- Both legs of a small walking robot swing on this shaft, about 10 degrees each way, 22.5 times a minute.
- Datum: the robot's middle plane, y sideways.
- Two 3 mm frame plates hold it in reamed 12 mm holes, from y ±82 to ±85.
- Each leg turns on two oil-soaked sintered bronze bushes of 12 mm bore; over their flanges they reach from y ±85.2 to ±131.2.
- Worst load on one side: 450 N vertical and 110 N fore-and-aft at y 118, with 430 N fore-and-aft at y 106.5.
- The legs must not wander outward. The welded frame's width varies by a few tenths.
- For service it has to come out sideways, with the frame whole.
- Dry indoor use; three a year.

One straight shaft through both plates keeps the two legs on one axis and can be pushed out from the side. Two stub axles would each need their own rigid mounting.

The bending moment at the plate's middle is 15.5 N m vertical and 13.7 N m fore-and-aft, together 20.7 N m. On 11.95 mm diameter that gives 20,700 / 167.5 = 124 MPa, well below the yield of C45. Bright bar is therefore used without hardening, and ground to 0.05 mm under the bushes' bore.

A circlip groove at each end, 11.5 mm in diameter and 1.1 mm wide, keeps the legs on. The groove lies outside the loaded length. Its near wall is at y ±131.7, which leaves 0.5 mm of play for the welded frame. The shaft ends 3.5 mm beyond that wall, so its length is 270.4 mm. Chamfers of 0.5 mm lead the ends through the bushes.

CAD program (FreeCAD, mm):

```python
"""Hip shaft, drawn along Z: z = 0 is the robot's middle plane, and z here is the robot's y."""

import FreeCAD as App
import Part
from FreeCAD import Vector

SIDES = (-1, 1)
RUN, END_PLAY = 0.05, 0.2  # running clearance off the shaft, and play along it
FRAME_PLAY = 0.5  # end play where the welded frame's width counts
LEAD_IN = 0.5
PLATE = 3
TUBE = 15
BIG_BUSH = (12, 18, 12, 24, 3)  # flanged sintered bush: bore, outside, length, flange, flange thickness
SMALL_BUSH = (8, 12, 8, 16, 2)
SHAFT, PIN = BIG_BUSH[0], SMALL_BUSH[0]
GROOVE = {SHAFT: (11.5, 1.1), PIN: (7.6, 0.9)}  # DIN 471 circlip grooves: diameter, width
CLIP_END = 3.5  # from the near wall of a circlip groove to the shaft's end
FRAME_Y = 74.5
CHEEK_Y = FRAME_Y + TUBE / 2  # inner face of the cheek plates
BOSS_L = 40
BOSS_Y = CHEEK_Y + PLATE + END_PLAY + BIG_BUSH[4]  # inner end of the hip boss


def end_rims(part):
    """The circular edges of both end faces."""
    box = part.BoundBox
    middle, half = (box.ZMin + box.ZMax) / 2, box.ZLength / 2
    return [e for e in part.Edges
            if isinstance(e.Curve, Part.Circle) and abs(abs(e.CenterOfMass.z - middle) - half) < 0.01]


def clip_groove(shaft, z, way):
    """The ring that a circlip groove takes out of a shaft, from z toward way."""
    d, wide = GROOVE[shaft]
    base = Vector(0, 0, min(z, z + way * wide))
    return Part.makeCylinder(shaft, wide, base).cut(Part.makeCylinder(d / 2, wide, base))


HIP_CLIP_Y = BOSS_Y + BOSS_L + BIG_BUSH[4] + FRAME_PLAY
clip_y = HIP_CLIP_Y

half_length = clip_y + CLIP_END
shaft = Part.makeCylinder((SHAFT - RUN) / 2, 2 * half_length, Vector(0, 0, -half_length))
shaft = shaft.makeChamfer(LEAD_IN, end_rims(shaft))
shaft = shaft.cut([clip_groove(SHAFT, side * clip_y, side) for side in SIDES])

result = shaft
Part.show(result)
```
